Between a belt axis and its gearbox, this part must hold the two in line and enclose the jaw coupling that joins their shafts. The axis offers a 64 × 56 mm face with a 32 mm bearing bore, open for 5 mm, and four M4 threads at ±24 and ±12 mm from the shaft; the gearbox's flange, 52 mm from that face, has a 40 mm centring bore and is held by long M4 screws on the same pattern. The coupling is 30 mm across and lies from 16 to 51 mm, with clamp screws to be reached at 22 and 45 mm, 9 mm off centre; two housings a year must bear 14 N·m of drive torque or, lying level indoors, 7 N·m from an overhanging motor.

Alignment comes first, so both ends are centred by spigots rather than by screws: 31.95 mm, 2 mm long, in the bearing bore, and 39.95 mm, 3 mm long, in the flange. Milling from 6061-T6 suits two pieces and lets the spigots share one axis with the bore.

The bore is 33 mm round the coupling, 1.5 mm clear all round, and narrows to 24 mm at the axis end. Two 7 mm holes run right through the housing, 9 mm off the shaft, and admit a key to the clamp screws. The hubs are alike and face each other, so from one side one screw head shows 9 mm to the left of the shaft and the other 9 mm to the right, while both holes lie on the same side of it. Open in that side alone, they would reach only one screw; the other is reached from the opposite side.

The foot matches the 64 × 56 mm face for 10 mm; above it the body shrinks to 62 × 50 mm with 14 mm corners, which still leaves over 4 mm outside the screw holes. Those holes run right through, so four screws hold flange and housing together. The overhanging motor adds 7 / 0.048 / 2 = 73 N to each upper screw.

The part in build123d (millimetres):

```python
"""Coupling housing."""

from build123d import *

CUT = Mode.SUBTRACT
Y = Vector(0, 1, 0)
Z = Vector(0, 0, 1)
BOTH = (-1, 1)
CLEAR = {3: 3.4, 4: 4.5, 5: 5.5, 6: 6.6, 8: 9}
LEAD = 0.5  # lead-in chamfer of seats, spigots and shaft ends
SECTION = 56
HALF = SECTION / 2
HOUSING_L = 64
SEAT_D = 32
LONG_END = 28
BELL_L = 52
PILOT_D = 40
BELL_SCREWS = [(a * 24, b * 12) for a in BOTH for b in BOTH]


def on_z(points, z):
    return [(x, y, z) for x, y in points]


def facing(point, way):
    """The place at a point whose Z axis looks along way."""
    return Plane(origin=point, z_dir=way).location


def bosses(d, points, way, length, mode=Mode.ADD):
    with Locations(*[facing(p, way) for p in points]):
        Cylinder(d / 2, length, align=(Align.CENTER, Align.CENTER, Align.MIN), mode=mode)


def holes(d, points, way, depth, lead=0):
    """Holes from the points along way; tapped ones have their major diameter."""
    bosses(d, points, way, depth, CUT)
    if lead:
        with Locations(*[facing(p, way) for p in points]):
            Cone(d / 2 + lead, d / 2, lead, align=(Align.CENTER, Align.CENTER, Align.MIN), mode=CUT)


def turned(*steps, mode=Mode.ADD):
    """A body of revolution about Z through (diameter, z) corners."""
    with BuildSketch(Plane.XZ, mode=Mode.PRIVATE) as half:
        Polygon((0, steps[0][1]), *[(d / 2, z) for d, z in steps], (0, steps[-1][1]), align=None)
    revolve(half.sketch, Axis.Z, mode=mode)


def slab(width, height, z0, z1, corner=0, radius=0, at=(0, 0), plane=Plane.XY, mode=Mode.ADD):
    """A rectangle with chamfered or rounded corners, extruded from z0 to z1 off its plane."""
    with BuildSketch(plane.offset(z0), mode=Mode.PRIVATE) as outline:
        with Locations(at):
            Rectangle(width, height)
        if corner:
            chamfer(outline.vertices(), corner)
        if radius:
            fillet(outline.vertices(), radius)
    extrude(outline.sketch, z1 - z0, dir=plane.z_dir, mode=mode)


with BuildPart() as bell:
    slab(HOUSING_L, SECTION, 0, 10, corner=3)
    slab(HOUSING_L - 2, SECTION - 6, 10, BELL_L, radius=14)
    turned((SEAT_D - 1.05, -2), (SEAT_D - 0.05, LEAD - 2), (SEAT_D - 0.05, 0))
    turned((PILOT_D - 0.05, BELL_L), (PILOT_D - 0.05, BELL_L + 3 - LEAD), (PILOT_D - 1.05, BELL_L + 3))
    holes(24, [(0, 0, -2)], Z, 16)
    holes(33, [(0, 0, 14)], Z, BELL_L)
    holes(CLEAR[4], on_z(BELL_SCREWS, 0), Z, BELL_L)
    holes(7, [(9, -HALF, LONG_END + z) for z in (-6, 17)], Y, SECTION)  # right through: one hub's clamp screw is reached from each side

result = bell.part
```
